- Target for the four inductive switches that guard the ends of a robot's vertical travel.
- The switches sit in the column's face, 195 mm from its middle. They are 12 mm across, their sensing faces stand 12 mm out from the column, and their range is 4 mm on steel.
- At each end one switch must trip 200 mm before the buffer and one 40 mm before it. Both must stay covered until the buffer is squeezed by 31 mm.
- The part rides on the carriage, which is 520 mm high. Switch heights are set from the carriage's lower and upper edges.
- It is carried by a steel side wall whose inner face is 224 mm from the column's middle.
- Room: guide blocks reach out to 155 mm from the middle; the carriage plate is 80 mm in front of the column.
- One in each machine, 20 a year.

A switch that is passed and then uncovered would report a safe position, so the target must be longer than 200 + 31 = 231 mm. I make it as long as the carriage, 520 mm. Its lower edge then trips the bottom pair and its upper edge the top pair, and one bar replaces two flags.

It is 45 x 6 mm flat bar in S235, sawn to length, welded to the side wall and painted. Mild steel gives an inductive switch its full range. The bar's face runs 3 mm from the switches, inside their 4 mm.

From the wall at 224 mm the bar reaches in to 179. It covers the switch completely, with 10 mm beyond its edge, and stays 24 mm clear of the guide blocks. It needs no holes.

CAD program (CadQuery, mm):

```python
"""Switch cam.

x points forward, and the column's face lies at x = 110, so the switches' faces lie at x = 122.
y = 0 is the column's middle. z points up from the arm's underside, 103 above the carriage's lower edge.
"""

import cadquery as cq

CARRIAGE_W = 460
CARRIAGE_LOW = -103
ARM_H = 417
CHEEK_T = 6
PLATE_Y = CARRIAGE_W / 2 - CHEEK_T
CAM_X, CAM_W, CAM_T = 125, 45, 6  # as long as the carriage, so that a lift switch stays covered

result = (
    cq.Workplane("XY", origin=(CAM_X, PLATE_Y - CAM_W, CARRIAGE_LOW))
    .box(CAM_T, CAM_W, ARM_H - CARRIAGE_LOW, centered=False)
)
```
